In a cleaning robot, each of two floor heads hangs on a pair of vertical rods. A lift motor moves a cross-piece that raises the rods or presses them down through springs. This is the cross-piece, and one design must serve both heads.

Take the midpoint between the rods as zero.

- Rods: 10 mm, at ±100 mm. They slide through by up to 12 mm, until 12 mm sleeves on them strike the underside. Springs of up to 16.5 mm outside push on the underside; 16 mm clips rest on top.
- Lift motor: NEMA 17 face on top, centred at +17 mm, pilot 22 mm, M3 threads on a 31 mm square, its screw pointing down.
- On one head a fixed suction pipe, 36 mm across, passes through at −30 mm.
- A battery stands 34.5 mm to one side of the rods' line.
- On the head without the pipe, a blower 45 mm across hangs beside the arm at +93 mm, its wall 13.5 mm from the rods' line.
- Worst load: 280 N upward, half at each rod, when a pressed head hits a sill.
- Humid; 4,000 a year.

Everything attaches from above or below, so a flat plate will do. I laser-cut it from 4 mm stainless steel 304 and tumble off the burrs, which leaves no coating to wear where rods and springs rub.

The pipe hole decides the width. At 40 mm it leaves 2 mm round the pipe, but it also cuts the plate where it bends. With 62 mm of width, 22 mm of steel remains. The moment there is 140 × 70 = 9,800 N mm on 22 × 4² / 6 = 59 mm³, or 167 MPa, against about 210 MPa at yield. The plate's edge stays 3.5 mm from the battery.

Toward the rods the moment falls, so the arms narrow to 24 mm, still wider than springs and clips. They can't be wider: the blower is 1.5 mm away. The rod holes are 10.5 mm, so the plate slides without binding and still stops the 12 mm sleeves.

The head without a pipe gets the same plate, and its hole stays empty.

The part in build123d (millimetres):

```python
"""Yoke."""

import math
from build123d import *

M3_CLEAR = 3.4
ROD_Y = 100
ROD_D = 10
YOKE_W, YOKE_T = 62, 4
LEAD_Y = 17
NEMA_PITCH = 31
PIPE_Y = -30
PIPE_D = 36


def tan(degrees):
    return math.tan(math.radians(degrees))


def rod(start, way, d, length, taper=0.0):
    """A cylinder, or a cone that narrows by the taper (degrees a side), from a point along a direction."""
    place = Plane(origin=start, z_dir=way)
    return Solid.make_cone(d / 2, d / 2 - length * tan(taper), length, place) if taper else Solid.make_cylinder(d / 2, length, place)


def rounded_outline(corners):
    """A face from corners (u, v) or (u, v, radius)."""
    face = Face(Wire.make_polygon([c[:2] for c in corners]))
    for u, v, r in (c for c in corners if len(c) > 2):
        face = face.fillet_2d(r, [face.vertices().sort_by_distance((u, v, 0))[0]])
    return face


def prism(corners, plane, z0, z1):
    return Solid.extrude(plane.offset(z0) * rounded_outline(corners), plane.z_dir * (z1 - z0))


def holes(points, way, d, depth=6.0):
    """Cuts holes into the piece in hand, each reaching the depth to both sides of its point."""
    add([rod(Vector(p) - Vector(way).normalized() * depth, way, d, 2 * depth) for p in points], mode=Mode.SUBTRACT)


def bolt_circle(d, count=4, start=45, centre=(0, 0)):
    return [(centre[0] + d / 2 * math.cos(a), centre[1] + d / 2 * math.sin(a)) for a in (math.radians(start + 360 * k / count) for k in range(count))]


Z = Vector(0, 0, 1)

half = [(12, -ROD_Y - 12, 9), (12, -72, 10), (YOKE_W / 2, -48, 16), (YOKE_W / 2, 41, 10), (12, 63, 10), (12, ROD_Y + 12, 9)]
with BuildPart() as yoke:
    add(prism([*half, *[(-x, y, r) for x, y, r in half[::-1]]], Plane.XY, 0, YOKE_T))
    holes([(0, side * ROD_Y, 0) for side in (-1, 1)], Z, ROD_D + 0.5)
    holes([(0, PIPE_Y, 0)], Z, PIPE_D + 4)
    holes([(0, LEAD_Y, 0)], Z, 22.3)  # NEMA 17 face
    holes([(x, y, 0) for x, y in bolt_circle(NEMA_PITCH * math.sqrt(2), centre=(0, LEAD_Y))], Z, M3_CLEAR)

result = yoke.part
```
